A lift column on a foot plate carries our robot's arms, and they pull it forward with up to 210 N m. Two upright supports behind it, one on each side of the lift motor, have to hold it straight. Each also carries a shelf and some electronics.

Heights are from the foot plate's top, depths from the column's back face:
- column: M6 screws from the front at heights 77, 257 and 437
- foot plate: M6 screws from below at depths 20 and 125
- shelf, lying at height 482: M5 screws from above at depths 20 and 90
- computer or motor drive on the outer face: M4 screws at depth 70, heights 126 and 328

Cables cross from the middle to the outside at heights 45 to 85, about 75 to 100 deep, and at heights 375 to 390, about 75 deep. The housing's back is 200 deep. 60 a year, indoors.

The pull forward wants a deep foot, the shelf a shallower head, so this is a tapered plate: 142 mm deep at the bottom, 106 at the top and 482 high. It is laser-cut from 12 mm 6061. That thickness lets the screws of column, foot plate and shelf go straight into its edges, with 3 mm left on each side of an M6 thread, so it needs no flanges or brackets. A laser leaves edges this thick a few tenths of a millimetre out of square. The two that seat on column and foot plate are therefore cut with 1 mm to spare and milled to size, square to each other and to the plate's faces, before they are drilled.

The two supports share 210 N m. Taken between the rear foot screw and the column, 125 mm apart, that is about 840 N each, little for an M6.

Three windows take out about 0.7 kg. The lowest and the highest lie where the cables cross. Between the windows two bars stay, 38 mm high, and these carry the M4 threads for the electronics. The windows' corners have a 14 mm radius. The strip along the column is 32 mm deep, so its 14 mm threads end in solid metal.

The model, in FreeCAD:

```python
"""Brace. The foot plate's top is z = 623, the column's back face is y = -90, and depth runs along +y."""

import FreeCAD as App
import Part
from FreeCAD import Vector

COLUMN_BACK = -90
COLUMN_LOW = 623
BRACE_X = 57
BRACE_T = 12
BRACE_TOP = 1105
BRACE_SCREWS = (700, 880, 1060)
PITCH = {2.5: 0.45, 3: 0.5, 4: 0.7, 5: 0.8, 6: 1, 8: 1.25}
X, Y, Z = Vector(1, 0, 0), Vector(0, 1, 0), Vector(0, 0, 1)


def outline(points):
    """A face through points."""
    return Part.Face(Part.makePolygon(points + points[:1]))


def oblong(u0, v0, u1, v1):
    return [(u0, v0), (u1, v0), (u1, v1), (u0, v1)]


def slab(points, start, end):
    """Extrudes an outline, given in (y, z), from start to end along x."""
    return outline([Vector(start, y, z) for y, z in points]).extrude(X * (end - start))


def pierce(piece, spots, way, profile):
    """Cuts one tool shape at each spot."""
    tool = outline([Vector(r, 0, z) for r, z in profile]).revolve(Vector(0, 0, 0), Z, 360)
    turn = App.Rotation(Z, way)
    return piece.cut([tool.transformed(App.Placement(Vector(*at), turn).toMatrix()) for at in spots])


def tap(piece, m, spots, way, depth, through=False):
    """Tapped holes, coarse; a blind one is drilled two pitches deeper than its thread."""
    if through:
        profile = [(0, -0.5), (m / 2, -0.5), (m / 2, depth + 0.5), (0, depth + 0.5)]
    else:
        core, floor = (m - PITCH[m]) / 2, depth + 2 * PITCH[m]
        profile = [(0, -0.5), (m / 2, -0.5), (m / 2, depth), (core, depth), (core, floor), (0, floor + 0.6 * core)]
    return pierce(piece, spots, way, profile)


def unit_screws(at, size):
    return [(at[0] + side * (size[0] / 2 + 6), at[1]) for side in (-1, 1)]


BRACE_FOOT, BRACE_HEAD = [(x, y) for x in (-BRACE_X, BRACE_X) for y in (-70, 35)], [(x, y) for x in (-BRACE_X, BRACE_X) for y in (-70, 0)]
HOOD_UNITS = {"Computer": (-1, (190, 120, 60, 6)), "Lift drive": (1, (190, 80, 40, 6))}  # side, size and sockets
HOOD_UNIT_AT = (-20, 850)


def hood_unit_screws():
    return [(HOOD_UNIT_AT[0], z) for z, _ in unit_screws((HOOD_UNIT_AT[1], 0), HOOD_UNITS["Computer"][1])]


brace = slab([(COLUMN_BACK, COLUMN_LOW), (52, COLUMN_LOW), (16, BRACE_TOP), (COLUMN_BACK, BRACE_TOP)], -BRACE_T / 2, BRACE_T / 2)
# The two front corners, whose edges run across the thickness
brace = brace.makeFillet(3, [e for e in brace.Edges if abs(e.CenterOfMass.x) < 0.01 and e.CenterOfMass.y > 0])

windows = []
for z0, z1, y1 in ((655, 730, 18), (768, 932, 6), (970, 1075, -4)):
    window = slab(oblong(-58, z0, y1, z1), -BRACE_T / 2, BRACE_T / 2)
    windows.append(window.makeFillet(14, [e for e in window.Edges if abs(e.CenterOfMass.x) < 0.01]))
brace = brace.cut(windows)

brace = tap(brace, 6, [(0, COLUMN_BACK, z) for z in BRACE_SCREWS], Y, 14)
brace = tap(brace, 6, [(0, y, COLUMN_LOW) for x, y in BRACE_FOOT if x > 0], Z, 18)
brace = tap(brace, 5, [(0, y, BRACE_TOP) for x, y in BRACE_HEAD if x > 0], -Z, 12)
brace = tap(brace, 4, [(BRACE_T / 2, y, z) for y, z in hood_unit_screws()], -X, BRACE_T, through=True)

result = brace
Part.show(result)
```
